This gear turns the forearm of a welding robot. It sits on a hollow shaft of 80 mm, between the inner rings of two 80 × 100 × 10 bearings. Positions count from the rear ring's face.

- The front ring, with a 0.5 mm shim, begins at 45.5 mm. Both inner rings are 86 mm across; the gear may touch nothing outside that.
- A 5 × 5 key lies from 9 to 37 mm and stands 2.5 mm out of the shaft.
- The pinion has 40 teeth of module 1.5, from 17 to 32 mm, at 105 mm centres. Ratio 2.5 to 1.
- The room round the gear is 156 mm in diameter. Behind the web, a fixed ring of 94 mm bore reaches forward to 13 mm, and its screw heads to 17 mm. In front, a fixed cap of 94 mm bore begins at 42 mm.
- Two fixed 8 mm stop pins reach back to 34 mm, on a radius of 62 mm. The gear must carry the pin that meets them, a quarter turn from the key, counterclockwise seen from the front.

Peak torque 39 N m, reversing, in grease. The mesh is set free of play, so run-out matters. 3,000 a year, and ground flanks are too dear.

The ratio and centres call for 100 teeth. That gives a 153 mm tip diameter and 1.5 mm of room all round. The peak tooth load is 39 / 0.075 = 520 N, so a 14 mm face sees only about 520 / (14 × 1.5 × 0.44) = 56 MPa in bending.

I hob the gear from 42CrMo4 tempered to 32 HRC and induction harden the teeth alone. The bore is ground afterwards, true to the pitch circle, which keeps run-out low without grinding flanks.

The hub is 92 mm across and fills the 45.5 mm between the bearings. Its ends step down to 86 mm lands, so they press on the inner rings only. The keyway is broached right through, 3.3 mm deep, and leaves 2.6 mm of hub above it. The lands are only 3 mm thick, so it slits them.

A hole 10 mm deep in the front of the web, at 62 mm radius, takes the stop pin. It is ground to 7.98 mm so that an 8 mm pin is always tight.

The model, in FreeCAD:

```python
"""Roll gear."""

import math
import FreeCAD as App
import Part
from FreeCAD import Vector


def polar(radius, angle):
    return radius * math.cos(math.radians(angle)), radius * math.sin(math.radians(angle))


DRILL_POINT = 140
LEAD_IN = 0.5
SHIM = 0.5
BACKLASH = 0.012  # off each tooth, on average; the mesh is set cold, at the tightest place of a turn
ROLL_MODULE = 1.5
ROLL_TEETH = 100
ROLL_GEAR = [(40, 0), (43, 0), (43, 2), (46, 2), (46, 18), (76.5, 18), (76.5, 32), (46, 32), (46, 40), (43, 40), (43, 46 - SHIM), (40, 46 - SHIM)]
ROLL_GEAR_FACE = (18, 32)
ROLL_PIN = 8
ROLL_PIN_SUNK = 10
ROLL_PIN_HOLE = ROLL_PIN - 0.02  # reamed or ground under size, so that every pin is tight
GEAR_PINS = [polar(62, 90)]
KEY = 5
KEYWAY_TO = 43.3


def block(x0, x1, y0, y1, z0, z1):
    return Part.makeBox(x1 - x0, y1 - y0, z1 - z0, Vector(x0, y0, z0))


def spun(profile, at=Vector(0, 0, 0)):
    """A profile (radius, height) revolved about the upright axis through at."""
    points = [at + Vector(r, 0, z) for r, z in profile]
    return Part.Face(Part.makePolygon(points + points[:1])).revolve(at, Vector(0, 0, 1), 360)


def broken(profile):
    """The profile of a turned piece with a chamfer on each square outside corner."""
    points, out = [Vector(r, z, 0) for r, z in profile], []
    for k, here in enumerate(points):
        come, go = here - points[k - 1], points[(k + 1) % len(points)] - here
        shortest = min(come.Length, go.Length)
        if here.x and abs(come.dot(go)) < 1e-6 and come.cross(go).z > 0 and shortest >= 1:
            size = LEAD_IN if shortest >= 3 else 0.3
            out += [here - come * (size / come.Length), here + go * (size / go.Length)]
        else:
            out.append(here)
    return [(p.x, p.y) for p in out]


def flank(module, teeth, root, tip, play):
    """(radius, half the tooth's angle) up an involute flank of 20 degrees."""
    pressure = math.radians(20)
    base = module * teeth / 2 * math.cos(pressure)
    half = (math.pi / 2 - play / module) / teeth + math.tan(pressure) - pressure
    first = max(base, root)
    radii = [root] * (root < base) + [first + (tip - first) * k / 3 for k in range(4)]
    side = []
    for r in radii:
        a = math.acos(min(base / r, 1))
        side.append((r, math.degrees(half - math.tan(a) + a)))
    return side


def tooth_gaps(module, teeth, start, end, shift=0):
    """What the hob takes from a blank; a tooth lies on +x."""
    pitch_r = module * teeth / 2
    thicker = 2 * shift * module * math.tan(math.radians(20))
    side = flank(module, teeth, pitch_r + (shift - 1.25) * module, pitch_r + (shift + 1.1) * module, BACKLASH - thicker)
    tooth = [(r, -a) for r, a in side] + side[::-1]
    points = [Vector(*polar(r, a + 360 * k / teeth), start) for k in range(teeth) for r, a in tooth]
    wheel = Part.Face(Part.makePolygon(points + points[:1])).extrude(Vector(0, 0, end - start))
    return Part.makeCylinder(pitch_r + 3 * module, end - start, Vector(0, 0, start)).cut(wheel)


def reamed(d, deep, at):
    """A blind reamed hole, with what its drill leaves under it."""
    core = d / 2 - 0.1
    return spun([(0, 0), (d / 2, 0), (d / 2, -deep), (core, -deep), (core, -deep - 1), (0, -deep - 1 - core / math.tan(math.radians(DRILL_POINT / 2)))], at)


# half a tooth round, the seam of the blank falls in a tooth gap and in the keyway
gear = spun(broken(ROLL_GEAR)).rotated(Vector(0, 0, 0), Vector(0, 0, 1), 180 / ROLL_TEETH)
gear = gear.cut(tooth_gaps(ROLL_MODULE, ROLL_TEETH, *ROLL_GEAR_FACE))
gear = gear.cut(block(0, KEYWAY_TO, -KEY / 2, KEY / 2, 0, ROLL_GEAR[-1][1]))
for spot in GEAR_PINS:
    gear = gear.cut(reamed(ROLL_PIN_HOLE, ROLL_PIN_SUNK, Vector(*spot, ROLL_GEAR_FACE[1])))

result = gear
Part.show(result)
```
